This is the rear handle of a hand plane, the one that drives it. The hand pushes forwards with 150 N, and with 300 N at a knot, 65 mm above the seat.

Datum is the flat top of the body's boss, at the point where the axis of a 5.56 mm steel rod leaves it. The axis leans forwards by 27°, and the rod ends 102 mm along it. It takes a nut 10.9 mm across, whose broken edge leaves a seating face of 10.1 mm; the nut needs 7 mm of rod. The boss is 25.4 mm wide and runs from 67.6 mm ahead of the datum to 19.4 mm behind. A 12 mm spigot stands 1.3 mm ahead of the datum; its top is cut square to the rod, so it is 9.7 mm high at the back and 3.6 mm in front. A 5.56 mm screw with a 10.3 mm head, 55.6 mm ahead, grips 8 mm of the foot.

Overhead, a lever sweeps in a plane rising backwards at 45°; 67 mm ahead of the datum it is 90 mm up. Its thumb tab hangs 6 mm below that plane, between 48 and 36 mm ahead of the datum. Damp, sweaty use; 4,000 a year.

I make the handle in rosewood, sawn from a board, routed from both sides, bored and lacquered. The grain runs along the sole, which keeps the thin foot strong. It leaves short grain in the upright grip, and the rod's squeeze holds that together.

The push tips the handle about its toe, 66.7 mm ahead of the datum and 59 mm square from the rod. The rod then pulls with 300 × 65 / 59 = 330 N. The bore is 7.9 mm, but narrows to 6 mm for the last 25 mm under the nut. That leaves 52 mm² of wood at 6.3 MPa, against the 15 MPa I allow across the grain. The hole under the toe screw is 6 mm for the same reason.

A 12.3 mm socket fits closely on the spigot, which takes the forward push.

The grip is 23.8 mm thick with its edges rounded at 10 mm, nearly an oval. The crown is cut to an arc that stays about 2.5 mm clear of the lever and rises to a horn behind the hand.

The model, in CadQuery:

```python
"""Tote."""

import cadquery as cq

SPIGOT_D = 12
TOE_SCREW_X = 120.5
ROD_X = TOE_SCREW_X + 55.6
ROD_LEAN = 27
SPIGOT_X = ROD_X - 1.3
TOTE_T, TOTE_R, TOE_H, TOE_FRONT, TOE_R = 23.8, 10, 8, -66.7, 15
TOTE_BACK = [(13.5, -15, 11), (21.5, 28, 60), (-31, 89.5, 17), (-8, 110, 11), (-8, 140, 11)]
TOTE_FRONT = [(-106, 140, 11), (-7.3, 1.5, 12), (-90, 19, 11), (-90, -15, 11)]
TOTE_TOP = [(-74, 80), (-36, 106), (0, 115)]
BORE_D = 7.9
COUNTERBORE_D = 11.1
TOTE_SOCKET = 10
PILOT_D, SEAT_HOLE, SEAT_HOLE_L = SPIGOT_D + 0.3, 6, 25  # the tote fits its spigot, and narrow holes leave wood under its nut and screw
NUT_L = 14.5
TOTE_NUT = 95


def outline(corners):
    """A sketch through the corners (x, y, radius)."""
    sketch = cq.Sketch().polygon([c[:2] for c in corners + corners[:1]])
    for x, y, radius in corners:
        sketch = sketch.reset().vertices(cq.NearestToPointSelector((x, y, 0))).fillet(radius)
    return sketch.reset()


def tote_trim():
    """What is kept of the rounded grip: between its base and its crown, less the flat on the toe."""
    return (
        cq.Workplane("XZ", origin=(0, TOTE_T, 0))
        .moveTo(*TOTE_TOP[0])
        .threePointArc(*TOTE_TOP[1:])
        .lineTo(30, TOTE_TOP[-1][1])
        .lineTo(30, 0)
        .lineTo(TOE_FRONT - 1, 0)
        .lineTo(TOE_FRONT - 1, TOE_H)
        .lineTo(-36, TOE_H)
        .lineTo(-36, 30)
        .close()
        .extrude(2 * TOTE_T)
    )


tote = (
    cq.Workplane("XZ", origin=(0, TOTE_T / 2, 0))
    .placeSketch(outline(TOTE_BACK + TOTE_FRONT))
    .extrude(TOTE_T)
    .faces("|Y")
    .edges()
    .fillet(TOTE_R)
    .intersect(tote_trim())
)

# round toe
toe = (
    cq.Workplane("XY")
    .center(TOE_FRONT, 0)
    .rect(2 * TOE_R, 2 * TOTE_T)
    .extrude(2 * TOE_H)
    .cut(cq.Workplane("XY").center(TOE_FRONT + TOE_R, 0).circle(TOE_R).extrude(2 * TOE_H))
)
toe_hole = cq.Workplane("XY").center(TOE_SCREW_X - ROD_X, 0).circle(SEAT_HOLE / 2).extrude(2 * TOE_H)
socket = cq.Workplane("XY").center(SPIGOT_X - ROD_X, 0).circle(PILOT_D / 2).extrude(TOTE_SOCKET)

rod_hole = (
    cq.Workplane("XY")
    .cylinder(2 * (TOTE_NUT - SEAT_HOLE_L), BORE_D / 2)
    .union(cq.Workplane("XY").cylinder(3 * TOTE_NUT, SEAT_HOLE / 2))
    .union(cq.Workplane("XY", origin=(0, 0, TOTE_NUT)).circle(COUNTERBORE_D / 2).extrude(2 * NUT_L))
    .rotate((0, 0, 0), (0, 1, 0), -ROD_LEAN)
)

result = tote.cut(toe).cut(toe_hole).cut(socket).cut(rod_hole)
```
